A caliper stops a conveyor's gearbox shaft by gripping this disc, which is carried on the shoulder of a shaft hub. From that shoulder, a 295 mm flange extends 51.5 mm one way; the other way come a centring step 215.9 mm in diameter and 17 mm long, with a 1.5 mm fillet at its foot, then a 214 mm boss, and ten M16 threads on a 260 mm circle take 35 mm screws on 2 mm washers, which need at least 16 mm of thread and pull 66 kN each. The caliper suits a 12.7 mm disc, has pads 60 mm wide at a mean radius of 220 mm, and stands 30.5 mm from the shoulder over the flange or, on other machines, 49.5 mm away over the boss, within 10 mm; it brakes 9,800 Nm at up to 2,230 rpm, and 300 discs a year must serve both positions.

Two caliper positions 80 mm apart call for a disc that can be turned over. A hat 54 mm high with a 16 mm web puts the friction ring 31.7 mm from the shoulder one way and 47.7 mm the other, so both web faces are machined.

The offset shape is sand cast in ductile iron, stress relieved and turned all over. The 514 mm rim and 368 mm hat centre the pads at 220 mm and leave 68 mm of flat beside the hat's fillet. The 316 mm opening clears the flange by 10.5 mm all round.

A 216 mm bore locates on the step and passes the boss. Its 2 mm chamfers keep it clear of the hub's corner from either side. The web leaves 17 mm of each screw in its thread. Ten 17.5 mm holes give clearance, because clamped dry faces carry the torque: 10 × 66 kN × 0.2 × 0.13 m is about 17,000 Nm.

CAD program (OpenSCAD, mm):

```openscad
// Brake disc.

$fn = 360;

CHAMFER = 1;
CLAWS = 10;  // coupling claws on the hub, which has one screw thread for each
DISC_D = 514;
DISC_T = 12.7;
HAT_OD = 368;
HAT_ID = 316;
HAT_H = 54;
HAT_ROUND = 12;
HAT_FILLET = 4;
DISC_WEB = 16;
DISC_BORE = 216;  // passes freely over the boss
SEAT_CHAMFER = 2;
BOLTS = CLAWS;
BOLT_CIRCLE = 260;  // that of the hub's threads
BOLT_HOLE = 17.5;  // ISO 273 medium

eps = 0.1;

// Points of an arc about c, from angle a to angle b.
function arc(c, r, a, b, steps = 24) =
    [for (i = [0 : steps]) let (t = a + (b - a) * i / steps) c + r * [cos(t), sin(t)]];

// The section in (radius, z).
module disc_section() {
    seat = DISC_BORE / 2;
    inner = HAT_ID / 2;
    outer = HAT_OD / 2;
    rim = DISC_D / 2;
    front = DISC_WEB - HAT_H;
    back = front + DISC_T;

    polygon(concat(
        [[seat, SEAT_CHAMFER], [seat + SEAT_CHAMFER, 0]],
        arc([inner - HAT_FILLET, -HAT_FILLET], HAT_FILLET, 90, 0),
        [[inner, front + CHAMFER], [inner + CHAMFER, front],
         [rim - CHAMFER, front], [rim, front + CHAMFER],
         [rim, back - CHAMFER], [rim - CHAMFER, back]],
        arc([outer + HAT_FILLET, back + HAT_FILLET], HAT_FILLET, 270, 180),
        arc([outer - HAT_ROUND, DISC_WEB - HAT_ROUND], HAT_ROUND, 0, 90),
        [[seat + SEAT_CHAMFER, DISC_WEB], [seat, DISC_WEB - SEAT_CHAMFER]]
    ));
}

difference() {
    rotate_extrude() disc_section();
    for (i = [0 : BOLTS - 1])
        rotate([0, 0, i * 360 / BOLTS])
            translate([BOLT_CIRCLE / 2, 0, -eps])
                cylinder(d = BOLT_HOLE, h = DISC_WEB + 2 * eps);
}
```
